We need one intermediate gear that serves every 4:1 stage in a robot vacuum's wheel and side-brush drives. There are five per robot, so 750,000 a year.

It turns freely on a fixed steel pin of 2.5 mm. On one side a 12-tooth pinion drives it, and on the other it drives a 48-tooth wheel up to 5.5 mm wide. All teeth are module 0.6, 20° pressure angle, with every shaft 18 mm from the next. Pinions are shifted out by 0.3 module and wheels in by 0.3.

Two of these gears follow each other in the wheel drive, so total length must stay under 11 mm. The worst one passes 0.15 N m at peak and 0.06 N m in steady running. The fastest turns at 1,300 rpm. Its ends run against plastic posts 5.4 mm across. It is greased once and should run quietly.

The gear runs on bare steel with one greasing, which is what acetal is good at. Moulding gives both sets of teeth in one piece, so they can't slip on each other.

The small end has 12 teeth and is 5.5 mm long, because it carries the larger force: 0.15 N m / 3.6 mm = 42 N at peak. Shifting its teeth out thickens their roots. It also leaves 1.7 mm of wall round the bore. The large end has 48 teeth and carries a quarter of that force, so 4 mm of width is enough. The whole gear is 9.5 mm long.

At 42 N the small teeth bend at about 35 MPa. A sharp corner at their roots would at least double that, past the 65 MPa or so at which acetal yields. Both sets of teeth therefore have a root radius of at least 0.15 mm, which raises the stress only about 1.5 times, to 53 MPa. The 0.15 mm of clearance beyond the mating teeth's tips leaves room for it.

A ring-shaped recess 2 mm deep thins the large wheel to a 2 mm web between hub and rim. Even walls shrink evenly, which keeps the teeth round.

The bore is 2.7 mm, giving 0.2 mm on the pin. Three pin gates sit evenly spaced on the web, in the recess, clear of the post that takes the end thrust. A single gate on the rim would fill the wheel from one side and pull its teeth out of round. The model doesn't show the three gates yet.

CAD program (FreeCAD, mm):

```python
"""Cluster gear."""

import math
import FreeCAD as App
import Part
from FreeCAD import Vector


def sin(a):
    return math.sin(math.radians(a))


def cos(a):
    return math.cos(math.radians(a))


def tan(a):
    return math.tan(math.radians(a))


MODULE, SHIFT, BACKLASH = 0.6, 0.3, 0.12
ROOT_R = 0.15  # least radius at the tooth roots; it ends where the mating tips reach
PINION = 12
GEAR = 48


def disc(d, a, b):
    return Part.makeCylinder(d / 2, b - a, Vector(0, 0, a))


def line(a, b):
    return Part.LineSegment(a, b).toShape()


def arc(a, b, c):
    return Part.Arc(a, b, c).toShape()


def teeth(count, shift, module=MODULE):
    """An involute gear, 20 degrees. A pinion (shifted out) has a tooth on +x, a wheel a gap."""
    pitch = module * count / 2
    base, tip, root = pitch * cos(20), pitch + module * (1 + shift), pitch - module * (1.25 - shift)
    foot, step, edges = root + ROOT_R, 360 / count, []
    start, corner = max(base, foot), math.degrees(ROOT_R / foot)

    def involute(r):
        return math.sqrt(max(r * r / base**2 - 1, 0)) - math.acos(min(base / r, 1))

    def half(r):
        return math.degrees((module * (math.pi / 2 + 2 * shift * tan(20)) - BACKLASH / 2) / (2 * pitch) + involute(pitch) - involute(r))

    for k in range(count):
        middle = step * (k + (shift < 0) / 2)

        def at(r, side, turn=0):
            a = middle + turn + side * half(r)
            return Vector(r * cos(a), r * sin(a), 0)

        for side in (-1, 1):
            flank = [arc(at(root, side, side * corner), at(root + 0.29 * ROOT_R, side, 0.29 * side * corner), at(foot, side))]
            if start > foot:
                flank.append(line(at(foot, side), at(start, side)))
            flank.append(arc(at(start, side), at((start + tip) / 2, side), at(tip, side)))
            if side < 0:
                edges += flank + [line(at(tip, -1), at(tip, 1))]
            else:
                edges += flank[::-1] + [line(at(root, 1, corner), at(root, -1, step - corner))]
    return Part.Face(Part.Wire(edges))


rim = MODULE * GEAR - 6.5

pinion = teeth(PINION, SHIFT).extrude(Vector(0, 0, 5.5))
wheel = teeth(GEAR, -SHIFT).extrude(Vector(0, 0, 4))
wheel.translate(Vector(0, 0, 5.5))

result = pinion.fuse(wheel)
result = result.cut(disc(rim, 7.5, 10).cut(disc(6.4, 7.5, 10)))
result = result.cut(disc(2.7, -1, 10))
Part.show(result)
```
